Propeller blade for a 190 g quadcopter, for the rotors that turn anticlockwise seen from above. Each such rotor has two, and the craft has two such rotors: 400,000 blades a year.

The blade swings freely on a steel shoulder, 3.2 mm across and 3.9 mm long, standing on the motor's flat top. The head above it is 4.2 mm across and 1.2 mm high. The two shoulders are 5.6 mm either side of the rotor's axis. Take the shoulder's axis and the motor's top as datum.

Spinning must throw the blade open, and a struck blade must be able to swing back. Each gives 0.23 N in hover at 8,000 rpm and 0.4 N at 10,500 rpm. The craft's tail begins 71 mm from the rotor's axis. When the craft is folded, another arm lies 5.3 mm above the motor's top.

Hover power falls as the rotor grows, so I go close to the room there is: the tip lies 57 mm from the pivot, 63 mm from the rotor's axis, which leaves 8 mm to the tail.

The chord is widest, nearly 16 mm, a third of the way out. The pitch falls from about 15° near the root to 7° at the tip, because the tip moves faster. Nothing stands higher than the 5.1 mm root, which fits under the folded arm.

At 10,500 rpm a blade of about 1 g, with its centre 30 mm out, pulls 36 N. The root is a 6.2 mm barrel round a 3.4 mm bore. Its two sides have some 12 mm² there, so they see about 3 MPa. End play of 0.2 mm lets it swing.

Nylon with 30 % glass keeps the thin blade stiff and runs well on the steel shoulder. It is injection moulded, with edges 0.75 mm thick so that the melt reaches the tip.

The part in CadQuery (millimetres):

```python
"""Blade B."""

import math
import cadquery as cq

PLAY = 0.1
FIT = 0.2
BLADE = [
    (1.5, 1.7, 3.9, -2, 3.2, 2),
    (4, 2.5, 4.1, -3.3, 2.7, 1.9),
    (7, 3.8, 4.4, -5.7, 1.9, 1.6),
    (12, 4.9, 4.6, -8.6, 1, 1.3),
    (19, 4.4, 4.5, -10.8, 0.6, 1.2),
    (29, 2.8, 3.9, -12.3, 0.5, 1.1),
    (40, 0.8, 3.1, -12.5, 0.7, 1.1),
    (49, -1.2, 2.5, -11.6, 1, 1.1),
    (54, -2.6, 2.2, -10.5, 1.2, 1),
    (57, -4, 2, -9.4, 1.3, 1),
]
TIP_R = 1.5
BLADE_EDGE, CAMBER = 0.75, 0.045  # edges that fill
ROOT_D, ROOT_H, ROOT_WAIST = 6.2, 5.1, 3.4
SHOULDER_D = 3.2
SHOULDER_L = 3.9
BLADE_HEAD_D = 4.2


def pin(d, tip, root):
    """A round core, d across, from tip up to root."""
    return cq.Workplane("XY", origin=(0, 0, tip)).circle(d / 2).extrude(root - tip)


def turned(points):
    """A profile (r, z) revolved about z."""
    return cq.Workplane("XZ").polyline(points).close().revolve(360, (0, 0, 0), (0, 1, 0))


def blade_line(row, s, side=0):
    """The point a share s along the chord from the leading edge: on the mean line, or on the upper or lower side."""
    x, y0, z0, y1, z1, thick = row
    swell = 2.6 * math.sqrt(s) * (1 - s) if side else 0
    arch = 4 * CAMBER * (y0 - y1) * s * (1 - s) * (0.5 if x < 20 else 1)  # flatter toward the root
    return y0 + (y1 - y0) * s, z0 + (z1 - z0) * s + arch + side * (BLADE_EDGE + (thick - BLADE_EDGE) * swell) / 2


def blade_section(row):
    """The closed outline of the blade at one row of the table."""
    shares = [0, 0.15, 0.4, 0.7, 1]
    upper, lower = ([blade_line(row, s, side) for s in shares] for side in (1, -1))
    return (
        cq.Workplane("YZ", origin=(row[0], 0, 0))
        .moveTo(*lower[0])
        .lineTo(*upper[0])
        .spline(upper[1:], parameters=shares, includeCurrent=True)
        .lineTo(*lower[-1])
        .spline(lower[-2::-1], parameters=[1 - s for s in reversed(shares)], includeCurrent=True)
        .close()
        .val()
    )


def make_blade_b():
    """Turns anticlockwise, seen from above. z = 0 is the bell's top."""
    r = ROOT_D / 2
    blade = cq.Workplane(obj=cq.Solid.makeLoft([blade_section(row) for row in BLADE]))
    blade = blade.faces(">X").edges().filter(lambda e: e.Length() < 1).fillet(TIP_R)
    root = turned([(0, PLAY), (r - 0.06, PLAY), (r, ROOT_WAIST), (r - 0.03, ROOT_H - 0.2), (r - 0.23, ROOT_H), (0, ROOT_H)])
    return (
        blade.union(root)
        .cut(pin(SHOULDER_D + FIT, -1, SHOULDER_L))
        .cut(pin(BLADE_HEAD_D + 0.3, SHOULDER_L - PLAY, ROOT_H + 1))
    )


result = make_blade_b()
```
